Job: carry a porous layer in an electrolyzer cell, pass 20 A to it, and spread water or gas over its whole face.

Seen from the cell's centre, the neighbours are:
1. Above, the porous layer, 46 × 34 mm and 0.8 mm thick. It should not bridge more than 2 mm between supports. It presses down with up to 5.8 MPa: 2.3 from the pressed felt beyond it and 3.5 from hydrogen at 35 bar, with no pressure in the water. On the hydrogen side, carbon felt of the same outline takes its place, pressed from 1.1 to 0.8 mm at about 2.3 MPa.
2. Below, a sheet 46 × 31 mm. Notches 1.5 mm wide, at x = 0, ±3 and so on to ±21, run in from its long edges to y = ±12. Seven cross slots, 3 mm apart, have their centre lines from y = -9 to 9. Flow comes up through these openings only.
3. Around, a window 46.3 × 34.3 mm with 2.65 mm corners. Its upper and lower edges must stay open as headers.

The height left for the part is 0.4 mm. It sits in deionised water with oxygen, or in hydrogen, up to 70 °C. Make 2,000 a year.

Support and flow pull against each other here: wide slots feed the porous layer better but leave it hanging. I make the slots 1.5 mm wide with bars 1.5 mm wide between them. The layer then bridges less than twice its own thickness.

There are 15 upright slots at 3 mm pitch, one over each notch of the sheet below. They are 28 mm long and end at y = ±14, so each overlaps its notches by 2 mm at both ends. A closed strip 2.5 mm high joins the bars at top and bottom and supports the layer near the headers.

Over the headers themselves the porous layer has a free edge, which bends as hard as a bridge of twice its length. A part 31 mm high, like the sheet below, would leave the layer overhanging by 1.5 mm, and by 1.8 mm once the part has slid. This counts as up to 3.6 mm where 2 mm is allowed, so I make the part 33 mm high. The overhang is then 0.5 mm, and about 0.7 mm after sliding, which counts as 1.4 mm. If the layer has also slid its 0.15 mm the other way, it counts as 1.7 mm.

The sheet below must grow with the part. I ask its designer to make it 33 mm high instead of 31, with the notches still ending at y = ±12. On a sheet of 31 mm, this part would hang 1 mm over the header itself and bend with the layer. With both sheets at 33 mm and centred, the headers narrow from 1.65 to 0.65 mm. They stay open, but whether water still spreads over the whole face must be tried in a cell first.

The outline is 46 × 33 mm. Its corners catch in the window's corner radii after about 0.2 mm of sliding, which keeps both headers open.

The part is laser-cut from 0.4 mm titanium, as other common metals would foul the water or corrode. Platinum on the surface keeps contact resistance low. It is symmetric and fits either way up.

The part in CadQuery (millimetres):

```python
"""Flow mesh. The ply with upright slots. Both plies are symmetric, and pass the flow whichever way up and in either order."""

import cadquery as cq

ACTIVE_W, ACTIVE_H, ACTIVE_R = 46, 34, 2.5  # 13.3 cm2 inside the membrane's edge film, 1.5 A/cm2 at 20 A
MESH_T = 0.4
SLOT_W = 1.5
SLOT_L = 28  # overlaps the notches of the sheet below by 2 at both ends
SLOT_PITCH = 3
SLOT_COLUMNS = 15
HEADER_H = 0.5  # spreads the flow along the meshes' edge; the porous layer overhangs it, so it is kept low
MESH_H = ACTIVE_H - 2 * HEADER_H

slots = (
    cq.Workplane("XY")
    .rarray(SLOT_PITCH, SLOT_PITCH, SLOT_COLUMNS, 1)
    .slot2D(SLOT_L, SLOT_W, 90)
    .extrude(MESH_T)
)

mesh = (
    cq.Workplane("XY")
    .rect(ACTIVE_W, ACTIVE_H)
    .extrude(MESH_T)
    .edges("|Z")
    .fillet(ACTIVE_R)
    .intersect(cq.Workplane("XY").rect(ACTIVE_W, MESH_H).extrude(MESH_T))
    .cut(slots)
)

result = mesh
```
